Needed: 12,000 adapters a year that seat a drone's propeller on its motor, where crews change propellers in the field. On the motor's top face (z = 0, in mm) there is a land 33 across with four M3 threads on a 23 mm circle and a shaft head 15 across and 2 high in the middle; the propeller has a 10 mm centre bore, chamfered 0.5 mm at its seat, and four holes for M4 screws, also on a 23 mm circle, and its screws reach 8 mm below its seat. The adapter passes through a 35 mm hole in a fixed cap whose top lies at z = 2, must hold the propeller well above that cap, and passes on up to 114 N of lift and 4.3 N m.

The propeller's threads wear with each change, so they belong in a small part that can be replaced. I turn it from 6061-T6 bar and drill it in the same form for all four rotors.

It is 33 mm across, which leaves 1 mm to the cap all round, and 10 mm high, so the propeller runs 8 mm above the cap and its screws have full thread. A recess of 15 × 2.2 mm fits over the shaft's head and centres the hub on it, and a pilot 3 mm high centres the propeller.

Both screw circles are 23 mm, so I turn one by 45° against the other. Neighbouring centres are then 8.8 mm apart, which leaves 3.8 mm of metal between a 6 mm counterbore and an M4 thread. The counterbores are 3.4 mm deep and sink the M3 heads below the propeller's seat. At 4.3 N m each M3 screw sees 4.3 / 0.0115 / 4 = 93 N sideways.

The part in build123d (millimetres):

```python
"""Hub. The motor's top face, on which it sits, lies at z = 64 here."""

import math
from build123d import *

CLEAR = {2.2: 2.5, 2.5: 2.9, 2.9: 3.3, 3: 3.4, 4: 4.5, 4.2: 4.6, 5: 5.5}  # clearance holes by screw
SLIP = 0.04  # off a spigot that is glued or only centres
SHAFT_HEAD_D = 15
SHAFT_HEAD_H = 2
HUB_D, HUB_Z, HUB_TOP, HUB_PCD, HUB_PILOT, HUB_SINK = 33, 64, 74, 23, 10, 3.4
HUB_PILOT_H, HUB_RECESS = 3, SHAFT_HEAD_H + 0.2


def tan(degrees):
    return math.tan(math.radians(degrees))


def ring(radius, count, start=0):
    """Points evenly spaced on a circle."""
    return [(radius * math.cos(a), radius * math.sin(a)) for a in (math.radians(start + 360 * k / count) for k in range(count))]


def corners(points):
    """Each corner of an outline, with the ways to its two neighbours and its radius."""
    for before, here, after in zip(points[-1:] + points[:-1], points, points[1:] + points[:1]):
        at = Vector(here[:2])
        yield at, (Vector(before[:2]) - at).normalized(), (Vector(after[:2]) - at).normalized(), (*here, 0)[2]


def outline(points, plane=Plane.XY):
    """A sketch from corners (u, v) or (u, v, radius)."""
    stops = []
    for at, back, on, radius in corners(points):
        half = math.radians(back.get_angle(on)) / 2
        run = radius / math.tan(half)
        stops.append([at + back * run, at + (back + on).normalized() * (radius / math.sin(half) - radius), at + on * run] if radius else [at])
    edges = []
    for here, after in zip(stops, stops[1:] + stops[:1]):
        edges += [Edge.make_three_point_arc(*here)] if len(here) > 1 else []
        edges.append(Edge.make_line(here[-1], after[0]))
    return Face(Wire(edges)).moved(plane.location)


def turned(profile):
    """A profile of (radius, z) revolved about z."""
    return Solid.revolve(outline(profile, Plane.XZ), 360, Axis.Z)


def pegs(points, d, start, end, draft=0, plane=Plane.XY):
    """Round bosses or holes, d across at start and narrowing toward end by the draft angle."""
    length = abs(end - start)
    seats = [Plane(plane.from_local_coords((u, v, start)), x_dir=plane.x_dir, z_dir=plane.z_dir * (end - start)) for u, v in points]
    return [Solid.make_cone(d / 2, d / 2 - length * tan(draft), length, seat) if draft else Solid.make_cylinder(d / 2, length, seat) for seat in seats]


HUB_SCREWS = ring(HUB_PCD / 2, 4)
PROP_SCREWS = ring(HUB_PCD / 2, 4, 45)

top = HUB_TOP + HUB_PILOT_H
r, pilot, recess = HUB_D / 2, (HUB_PILOT - SLIP) / 2, HUB_Z + HUB_RECESS
profile = [(0, recess), (SHAFT_HEAD_D / 2, recess), (SHAFT_HEAD_D / 2, HUB_Z), (r, HUB_Z), (r, HUB_TOP - 0.5), (r - 0.5, HUB_TOP)]
with BuildPart() as hub:
    add(turned(profile + [(pilot, HUB_TOP, 0.4), (pilot, top - 0.5), (pilot - 0.5, top), (0, top)]))
    add(pegs(HUB_SCREWS, 6, HUB_TOP - HUB_SINK, HUB_TOP) + pegs(PROP_SCREWS, 4, HUB_Z, HUB_TOP), mode=Mode.SUBTRACT)
    add(pegs(HUB_SCREWS, CLEAR[3], HUB_Z, HUB_TOP), mode=Mode.SUBTRACT)

result = hub.part
```
